- The pressure end of an air cylinder that works a turbocharger's nozzle.
- Datum: the flat joint face to the cylinder's base; plus is toward the closed end.
- Piston: bare aluminium, for a 52 mm bore, sealed by an O-ring. At rest its crown is at +36 mm and its seal between +29 and +33 mm; it moves 7.9 mm toward the joint. It must not touch the closed end.
- Base: four M5 screws come up through it on a 34.5 mm radius, at 45 degrees to the port's direction, and reach 9 mm past the joint.
- Air: a 7/16-20 UNF port with an O-ring seat to SAE J1926, facing sideways, its axis at +55 mm.
- Pressure: 0 to 300 kPa in work, 450 kPa at most.
- Outside on a truck engine: heat, vibration, road salt.
- 20,000 a year.

At 450 kPa the air lifts the body with 0.45 × π × 26² = 956 N, or 239 N on each screw. The stresses are low, so casting and sealing decide the shape.

The body is aluminium A356, cast in a gravity die. The four screw lobes are 16 mm across, too thick to come sound from a pressure die. Sides have 2° of draft. The elbow for the air port is cast on, which saves a fitting and a joint.

The bore is 52 mm and ends at +38 mm, 2 mm above the resting piston. The roof is 4 mm thick; as a clamped disc it sees 0.75 × 0.45 × 26² / 4² = 14 MPa. A 30° cone at the mouth, 1.2 mm wider than the bore, closes the O-ring as the body goes on.

Threads in the lobes are 11.5 mm deep, more than the screws reach. Joint face, bore, port and air way are machined; the rest goes to anodising as cast.

The piston is bare aluminium. In a bore that was bare too, the two could gall, and the soft wall would wear under the O-ring. So the machined body is hard anodised, 25 µm thick, with the screw holes and the air port plugged to keep the layer off their threads. About half of the layer grows inward, so the bore is machined to 52.025 mm and measures 52 mm over the layer. Anodising leaves the wall rough; a brush hone then smooths bore and cone to Ra 0.4 µm or finer.

The part in CadQuery (millimetres):

```python
"""Actuator body. The joint face, the brief's datum, lies at z = 131 (SPLIT_Z); +Z runs toward the closed end, and the air port faces +Y."""

import cadquery as cq
from math import cos, radians, sin, sqrt, tan

PISTON_D = 52
SPLIT_Z = 131
LOBE_TOP = 151
CAP_Z = 173
CAP_T = 4
CYLINDER_R, LOBE_R, LOBE_CIRCLE, CUP_R = 30, 8, 34.5, 25
LOBE_FILLET = 6
ELBOW_Y, ELBOW_Z, ELBOW_R, ELBOW_END = 18, 186, 11, 31
ROOF_Z = CAP_Z - CAP_T
AXIS = (0, 0, 0), (0, 1, 0)  # every turned profile is (radius, height)


def turned(x, y, angle):
    c, s = cos(radians(angle)), sin(radians(angle))
    return x * c - y * s, x * s + y * c


# lobed cylinder, drafted from the parting plane
fillet_y = LOBE_R + LOBE_FILLET
fillet_x = sqrt((CYLINDER_R + LOBE_FILLET) ** 2 - fillet_y**2)
root = CYLINDER_R / (CYLINDER_R + LOBE_FILLET)
root_x, root_y = fillet_x * root, fillet_y * root  # where the fillets meet the cylinder

lobed = cq.Workplane("XY", origin=(0, 0, SPLIT_Z)).moveTo(*turned(root_x, -root_y, 45))
for angle in range(45, 360, 90):
    lobed = (
        lobed.radiusArc(turned(fillet_x, -LOBE_R, angle), LOBE_FILLET)
        .lineTo(*turned(LOBE_CIRCLE, -LOBE_R, angle))
        .threePointArc(turned(LOBE_CIRCLE + LOBE_R, 0, angle), turned(LOBE_CIRCLE, LOBE_R, angle))
        .lineTo(*turned(fillet_x, LOBE_R, angle))
        .radiusArc(turned(root_x, root_y, angle), LOBE_FILLET)
        .radiusArc(turned(root_x, -root_y, angle + 90), -CYLINDER_R)
    )
body = lobed.close().extrude(CAP_Z - SPLIT_Z, taper=2)

envelope = (
    cq.Workplane("XZ")
    .moveTo(0, SPLIT_Z)
    .lineTo(45, SPLIT_Z)
    .lineTo(45, LOBE_TOP - 2)
    .lineTo(38, LOBE_TOP + 2)
    .lineTo(29.5, CAP_Z - 9)
    .lineTo(28.2, CAP_Z - 4)
    .radiusArc((24, CAP_Z), -4.5)
    .lineTo(0, CAP_Z)
    .close()
    .revolve(360, *AXIS)
)
body = body.intersect(envelope)

# air elbow
riser = (
    cq.Workplane("XZ", origin=(0, ELBOW_Y, 0))
    .moveTo(0, CAP_Z - 12)
    .lineTo(ELBOW_R - 4, CAP_Z - 12)
    .lineTo(ELBOW_R + 0.4, CAP_Z - 2)
    .lineTo(ELBOW_R, ELBOW_Z)
    .radiusArc((0, ELBOW_Z + ELBOW_R), -ELBOW_R)
    .close()
    .revolve(360, *AXIS)
)
outlet = (
    cq.Workplane("XY", origin=(0, 0, ELBOW_Z))
    .polyline([(0, ELBOW_Y), (ELBOW_R - 0.6, ELBOW_Y), (ELBOW_R - 1.2, ELBOW_END + 1), (0, ELBOW_END + 1)])
    .close()
    .revolve(360, *AXIS)
)

# blend at the elbow's root
blend = (
    cq.Workplane("XZ", origin=(0, ELBOW_Y, 0))
    .moveTo(0, CAP_Z - 1)
    .lineTo(ELBOW_R + 2.5, CAP_Z - 1)
    .lineTo(ELBOW_R + 2.5, CAP_Z)
    .radiusArc((ELBOW_R, CAP_Z + 2.5), 3)
    .lineTo(0, CAP_Z + 2.5)
    .close()
    .revolve(360, *AXIS)
    .intersect(cq.Workplane(obj=cq.Solid.makeCone(CUP_R, CUP_R - 2, 4, pnt=cq.Vector(0, 0, CAP_Z - 1))))
)
body = body.union(riser).union(outlet).union(blend)

# piston bore with its lead-in, at its size over the hard anodised layer
bore = (
    cq.Workplane("XZ")
    .polyline([
        (0, SPLIT_Z),
        (PISTON_D / 2 + 0.6, SPLIT_Z),
        (PISTON_D / 2, SPLIT_Z + 0.6 / tan(radians(30))),
        (PISTON_D / 2, ROOF_Z),
        (0, ROOF_Z),
    ])
    .close()
    .revolve(360, *AXIS)
)
air_way = (
    cq.Workplane("XZ", origin=(0, ELBOW_Y - 1, 0))
    .moveTo(0, ROOF_Z - 1)
    .lineTo(6.8, ROOF_Z - 1)
    .lineTo(6, ELBOW_Z)
    .radiusArc((0, ELBOW_Z + 6), -6)
    .close()
    .revolve(360, *AXIS)
)
facing = cq.Workplane("XZ", origin=(0, ELBOW_END, ELBOW_Z)).circle(ELBOW_R).extrude(-5)
body = body.cut(bore).cut(air_way).cut(facing)

# M5 holes in the lobes
lobe_hole = (
    cq.Workplane("XZ", origin=(LOBE_CIRCLE, 0, SPLIT_Z))
    .polyline([(0, 0), (2.5, 0), (2.5, 11.5), (2.1, 11.5), (2.1, 14), (0, 14 + 2.1 / tan(radians(59)))])
    .close()
    .revolve(360, *AXIS)
)
for angle in range(45, 360, 90):
    body = body.cut(lobe_hole.rotate((0, 0, 0), (0, 0, 1), angle))

# air port, 7/16-20 UNF, with the sealing cone of SAE J1926-1
PORT_D, PORT_PITCH, PORT_DRILL, PORT_MOUTH = 11.11, 1.27, 9.8, 12.45
THREAD_L = 11 + 3.5
DRILL_L = THREAD_L + 2 * PORT_PITCH
SEAT_L = (PORT_MOUTH - PORT_D + 0.02) / 2 / tan(radians(12))
port = (
    cq.Workplane("XY", origin=(0, ELBOW_END, ELBOW_Z))
    .polyline([
        (0, 0),
        (PORT_D / 2, 0),
        (PORT_D / 2, -THREAD_L),
        (PORT_DRILL / 2, -THREAD_L),
        (PORT_DRILL / 2, -DRILL_L),
        (0, -DRILL_L - PORT_DRILL / 2 / tan(radians(59))),
    ])
    .close()
    .revolve(360, *AXIS)
)
seat = (
    cq.Workplane("XY", origin=(0, ELBOW_END, ELBOW_Z))
    .polyline([(0, 0), (PORT_MOUTH / 2, 0), (PORT_D / 2 - 0.01, -SEAT_L), (0, -SEAT_L)])
    .close()
    .revolve(360, *AXIS)
)

result = body.cut(port).cut(seat)
```
